- Carrying handle on top of a 6 kg drone battery, pulled straight up out of the craft.
- Datum: midway between its two fixings, at seat level.
- M4 screws enter the battery's lid from above, 80 mm to each side. The flat seats run from 62 to 87 mm, and are wider than a hand grip needs.
- Between the seats the lid lies 20 mm lower, over a length of 112 mm.
- A gloved hand needs an opening at least 100 mm long and 32 mm high.
- Load: a snatched lift at three times the weight, 180 N, anywhere along it.
- Swapped many times a day, wet, dirty and in the sun.
- One on each battery, 8,000 a year.

With the lid already 20 mm down in the middle, the bow needs to rise only a little: its underside is 16 mm above the seats, which gives the hand 36 mm. The whole grip stands 28 mm high.

PA6-GF30 is stiff enough at this size and stays kinder to a bare hand than metal in the sun. The bar is 12 mm high and 18 mm wide. Solid, it would sink and cool slowly, so it is hollowed from one side to 3 mm walls. It is moulded lying down, and the pocket comes straight out.

The hollow bar still has about 390 mm³ of section modulus. With 180 N in the middle of the 160 mm between screws, the stress is 180 × 160 / 4 / 390 = 18 MPa.

The toes are 4 mm thick and lie outside the bow's legs, so a key reaches the screws from above. Their 4.5 mm holes are drilled in a jig.

The part in FreeCAD (millimetres):

```python
"""Battery grip."""

import math
import FreeCAD as App
import Part
from FreeCAD import Vector

SIDES = (1, -1)  # both ways from the middle of the width
DRAFT = 1
CLEAR = {2.5: 2.9, 3: 3.4, 4: 4.5, 5: 5.5, 6: 6.6}  # clearance holes, ISO 273 medium


def slope(angle):
    return math.tan(math.radians(angle))


HANDLE_W, HANDLE_TOE, HANDLE_WALL = 18, 4, 3
GRIP_SCREW_Y = 80
GRIP_OUTLINE = [(-86, 0, 1), (-62, 0, 1), (-57, 16, 6), (57, 16, 6), (62, 0, 1), (86, 0, 1), (86, 4, 1), (75, 4, 1), (67, 28, 10), (-67, 28, 10), (-75, 4, 1), (-86, 4, 1)]
GRIP_POCKET = [(-72, 3, 2), (-64, 3, 2), (-59, 19, 8), (59, 19, 8), (64, 3, 2), (72, 3, 2), (65, 25, 7), (-65, 25, 7)]


def corners(points, inset=0, z=0):
    """For each corner of a polygon moved in by inset: where its round starts, passes and ends."""
    way = math.copysign(1, sum(a[0] * b[1] - b[0] * a[1] for a, b in zip(points, [*points[1:], points[0]])))
    found = []
    for k, point in enumerate(points):
        before, here, after = (Vector(*points[(k + i) % len(points)][:2], z) for i in (-1, 0, 1))
        u, v = (here - before).normalize(), (after - here).normalize()
        turn = math.atan2(u.cross(v).z, u.dot(v)) * way
        inward = Vector(-(u + v).y, (u + v).x, 0).normalize() * way
        here = here + inward * (inset / math.cos(turn / 2))
        r = point[2] - inset * math.copysign(1, turn)
        reach = r * abs(math.tan(turn / 2))
        found.append((here - u * reach, here + inward * math.copysign(r / math.cos(turn / 2) - r, turn), here + v * reach))
    return found


def outline(points, inset=0, z=0):
    """A polygon with rounded corners; a third number is that corner's own radius."""
    rounds, edges = corners(points, inset, z), []
    for (start, middle, end), following in zip(rounds, [*rounds[1:], rounds[0]]):
        edges.append(Part.Arc(start, middle, end).toShape())
        if (following[0] - end).Length > 1e-6:
            edges.append(Part.LineSegment(end, following[0]).toShape())
    return Part.Wire(edges)


def pad(points, z0, z1, draft):
    """Extrudes an outline from z0 to z1; it narrows on the way by the draft."""
    return Part.makeLoft([outline(points, 0, z0), outline(points, abs(z1 - z0) * slope(draft), z1)], True, True)


def hollow(shape, points, z0, z1, blend, draft):
    """Cuts a pocket from z0 to its floor at z1, which is rounded into the walls by blend."""
    room = pad(points, z0, z1, draft)
    floor = [e for e in room.Edges if abs(e.CenterOfMass.z - z1) < 1e-3]
    return shape.cut(room.makeFillet(blend, floor))


def bow_handle(edge, pocket, screws, d):
    """A bow on two toes, hollow from one side. It is drawn lying down: y is its height."""
    upper, lower = (pad(edge, 0, s * HANDLE_W / 2, 0.6) for s in SIDES)
    bow = upper.fuse(lower).removeSplitter()
    bow = hollow(bow, pocket, -HANDLE_W / 2, HANDLE_W / 2 - HANDLE_WALL, HANDLE_WALL / 2, DRAFT)
    for x in screws:
        bow = bow.cut(Part.makeCylinder(d / 2, HANDLE_TOE + 2, Vector(x, -1, 0), Vector(0, 1, 0)))
    return bow


BATTERY_GRIP = (GRIP_OUTLINE, GRIP_POCKET, (-GRIP_SCREW_Y, GRIP_SCREW_Y), CLEAR[4])

result = bow_handle(*BATTERY_GRIP)
Part.show(result)
```
